- Two upright fins on the deck of a driverless truck glow to show its state to people on all sides. This is one fin; 400 are needed a year.
- It stands on a flat deck. Datum: the rear one of two 4.5 mm holes in the deck, on the fin's centre line; the other is 95 mm ahead.
- A 16 mm cable hole lies 130 mm ahead of the datum. The light's lead, with three thin wires, comes up through it.
- The light is a flexible LED strip, 8 mm wide and 1.5 mm thick.
- An opal light guide, 15 mm wide and 9 mm thick, covers the strip. It is cut to follow the fin's rim and starts 17 mm above the deck.
- Only its own weight and a careless hand load it.
- Indoors, 5 to 40 °C; the colour matches the deck.

I print the fin in PETG, standing on its foot, then fill and paint it. The outline suits that: 192 mm long at the deck, 239 mm high and narrowing upward, so the walls need hardly any support.

The light sets the section. The body is 34 mm thick, and 7 mm chamfers leave a rim 20 mm wide. A groove in it, 10 x 4 mm, takes the strip below the surface. The 15 mm guide then bridges the groove and has 2.5 mm on each side to be bonded to.

The lead needs a hidden way in. A 16 mm hole rises 35 mm from the foot, over the deck's cable hole, and a 9 mm cross hole runs forward from it into the groove. Two 3.3 mm holes, 16 mm deep, take tapping screws from below, so none shows.

CAD program (CadQuery, mm):

```python
"""Fin. x runs toward the truck's nose and z upward; the datum, the rear screw hole at the deck's top, lies at (330, 0, 1295)."""

import cadquery as cq

DECK_Z = 1295
FIN = [(291, DECK_Z), (288, 1376, 20), (373, 1534, 22), (421, 1534, 22), (483, DECK_Z)]
FIN_T = 34
FIN_SCREWS = (330, 425)
FIN_WIRE = 460
FIN_DUCT = 16
GUIDE_FOOT = 1312
GLOW_GROOVE = (10, 4)
GLOW_Z = 1324
BAY_FRONT = 520


def plate(t, inset=0):
    """A plate of thickness t whose edge lies so far inside the fin's."""
    outline = cq.Workplane("XZ").polyline([p[:2] for p in FIN]).close()
    if inset:
        outline = outline.offset2D(-inset)
    body = outline.extrude(t / 2, both=True)
    for x, z, radius in [p for p in FIN if len(p) > 2]:
        corner = cq.selectors.NearestToPointSelector((x, 0, z))
        body = body.edges("|Y").edges(corner).fillet(radius - inset)
    return body


def fin_rim(width, deep):
    """The band that lies so far inside a fin's edge, above the foot of its light guide."""
    return (
        cq.Workplane("XY", origin=(0, 0, GUIDE_FOOT + 4))
        .box(BAY_FRONT, width, 300, centered=(False, True, False))
        .cut(plate(width, deep))
    )


fin = plate(FIN_T).edges("(<Y or >Y) and (not <Z)").chamfer(7)
fin = fin.cut(fin_rim(*GLOW_GROOVE))

wire_hole = (
    cq.Workplane("YZ", origin=(FIN_WIRE, 0, GLOW_Z))
    .circle((GLOW_GROOVE[0] - 1) / 2)
    .extrude(30)
)
duct = (
    cq.Workplane("XY", origin=(FIN_WIRE, 0, DECK_Z))
    .circle(FIN_DUCT / 2)
    .extrude(GLOW_Z + 6 - DECK_Z)
)
screw_holes = (
    cq.Workplane("XY", origin=(0, 0, DECK_Z))
    .pushPoints([(x, 0) for x in FIN_SCREWS])
    .circle(3.3 / 2)
    .extrude(16)
)

result = fin.cut(wire_hole).cut(duct).cut(screw_holes)
```
